This is the clockwise propeller, seen from above, of a toy quadcopter with two such rotors; 120,000 a year.

- Duty: it lifts 0.33 N in a loaded hover for no more than 3.5 mN m, and 0.45 N at 5,800 rpm.
- Drive: it sits on a collar 5.4 mm across, which is the datum. Above it stands a hexagon 10.8 mm high, 3.83 mm across flats at the collar and 3.6 at its end, with a 1.1 mm pilot hole 4.4 mm deep for a 1.4 x 5 mm screw (head 2.7 x 1.2 mm).
- Room: a guard stands at radius 73.3 mm; about 14 mm above the collar its spokes come in to about 71.5. A motor cover reaches 1.3 mm above the collar, out to radius 17. Nothing may stand higher than 17 mm, so that an overturned craft keeps it off the floor.
- It hits furniture and hands, and the owner replaces it.

Lifting 0.45 N at only 5,800 rpm takes a large disc, so I use most of the room: 66.5 mm radius, 6.8 mm inside the guard and about 5 inside its spokes.

Polypropylene bends when it hits something, and is moulded here in one piece with the hub. At full speed the tips move at 40 m/s, which pulls the root with only about 0.5 MPa.

The two blades are about 19 mm wide near the hub and 10.6 at the tip. Their pitch falls from 15.5 to about 11 degrees on the blade's axis, and from about 18.5 to 11 measured from edge to edge, because the tips move faster. They are cambered, around 0.8 mm thick over most of their length and about 0.65 at the edges.

The blades' axis lies 14.1 mm above the collar. Near the hub their trailing edges hang down to 8.5, still about 7 mm clear of the motor cover, and the hub ends at 15.9. Its socket follows the hexagon with 0.06 mm of play and leaves 0.7 to 0.95 mm of wall at the corners, down to 0.55 at the chamfered mouth. The screw's head sinks into a 2.9 mm well, over a floor 1.2 mm thick.

The model, in build123d:

```python
"""Propeller A.

The z axis points down in flight: the collar's seat is at z = -16.7, and heights above it count toward -z.
The adapter is the piece that carries the collar and the hexagon.
"""

import math
from functools import cache
from build123d import *

DRAFT = 0.6
SLOPE = math.tan(math.radians(DRAFT))
CLEAR = 1.6
WELL = 2.9
WEB = 1.2
LEAD_IN = 0.3
END_FLOAT = 0.2
TUBE_END = -15.4
ADAPTER_L = 12
ADAPTER_HEX = 3.6
COLLAR_L = 1.2
HEX_PLAY = 0.06
ADAPTER_TOP = TUBE_END - END_FLOAT / 2
ADAPTER_END = ADAPTER_TOP - ADAPTER_L
PROP_R, HUB_D, HUB_END, BLADE_Z, BLADE_CAMBER_R, BLADE_EDGE, BLADE_TIP_R = 66.5, 5.9, -32.6, -30.8, 45, 0.6, 3
BLADE_PLAN = [(0, 6.8), (PROP_R, 5.3), (PROP_R, -5.3), (10.5, -13), (3.5, -6.8), (0, -6.8)]
BLADE_ROWS = [  # radius; leading and trailing side of the section; pitch on the blade's axis; thickness
    (0, 12, -12, 0, 1.2), (5, 9.5, -14, 10, 1.1), (11, 8, -14.5, 15, 0.95), (20, 7.5, -12.8, 15.5, 0.85), (30, 7.2, -11.4, 14.7, 0.8),
    (40, 7, -10.1, 13.7, 0.8), (50, 6.7, -8.8, 12.7, 0.8), (59, 6.4, -7.6, 11.7, 0.8), (68, 6.1, -6.4, 10.7, 0.8)]


def drafted(outline, root, tip):
    """The outline at the height root, narrowing by the draft toward tip."""
    with BuildPart() as prism:
        extrude(outline, amount=abs(tip - root), taper=DRAFT)
    return (prism.part if tip > root else prism.part.mirror(Plane.XY)).moved(Location((0, 0, root)))


def post(at, d, tip, root, to=None):
    """A drafted boss or recess, d across at its tip; drawn out to a slot if to is given."""
    d += 2 * abs(tip - root) * SLOPE
    with BuildSketch() as outline:
        if to:
            SlotCenterPoint((Vector(at) + Vector(to)) / 2, to, d)
        else:
            with Locations(at):
                Circle(d / 2)
    return drafted(outline.sketch, root, tip)


def pin(at, d, z0, z1):
    return Solid.make_cylinder(d / 2, abs(z1 - z0), Plane((*at, min(z0, z1))))


def lead_in(at, d, mouth, inward, size=LEAD_IN):
    """The chamfer at the mouth of a hole."""
    return Solid.make_cone(d / 2 + size, d / 2 - 0.1, size + 0.1, Plane((*at, mouth), z_dir=(0, 0, inward)))


def hexagon(flats):
    """The adapter's drafted hexagon, flats across at its end."""
    root = ADAPTER_TOP - COLLAR_L
    with BuildSketch() as outline:
        RegularPolygon(flats / 2 + (root - ADAPTER_END) * SLOPE, 6, major_radius=False)
    return drafted(outline.sketch, root, ADAPTER_END)


def camber(y, pitch):
    """Height of a blade's middle surface; the leading edge, at +y, stands furthest from the body."""
    return BLADE_Z - y * math.tan(math.radians(pitch)) + y * y / (2 * BLADE_CAMBER_R)


@cache
def make_propeller_a():
    """Turns anticlockwise about +z, which is clockwise seen from above in flight."""
    with BuildPart() as blade:
        for radius, lead, trail, pitch, thick in BLADE_ROWS:
            with BuildSketch(Plane.YZ.offset(radius)):
                with BuildLine():
                    chord = [(trail, BLADE_EDGE), ((lead + trail) / 2, thick), (lead, BLADE_EDGE)]
                    faces = [Spline(*((y, camber(y, pitch) + side * t / 2) for y, t in chord)) for side in (1, -1)]
                    Line(faces[0] @ 0, faces[1] @ 0)
                    Line(faces[0] @ 1, faces[1] @ 1)
                make_face()
        loft()
        with BuildSketch(Plane.XY.offset(BLADE_Z)) as plan:
            Polygon(*reversed(BLADE_PLAN), align=None)
            fillet(plan.vertices().group_by(Axis.X)[-1], BLADE_TIP_R)
            fillet(plan.vertices().sort_by(Axis.Y)[0], 1)
        extrude(amount=10, both=True, mode=Mode.INTERSECT)
    with BuildPart() as propeller:
        add([blade.part, blade.part.rotate(Axis.Z, 180)])
        hub_top = ADAPTER_TOP - COLLAR_L
        add(post((0, 0), HUB_D, hub_top, HUB_END))
        fillet(propeller.faces().sort_by(Axis.Z)[0].edges(), 0.5)
        add([hexagon(ADAPTER_HEX + HEX_PLAY), lead_in((0, 0), ADAPTER_HEX + 0.4, hub_top, -1, 0.4)], mode=Mode.SUBTRACT)
        add([post((0, 0), WELL, ADAPTER_END - WEB, HUB_END), pin((0, 0), CLEAR, HUB_END, ADAPTER_END)], mode=Mode.SUBTRACT)
    return propeller.part


result = make_propeller_a()
```
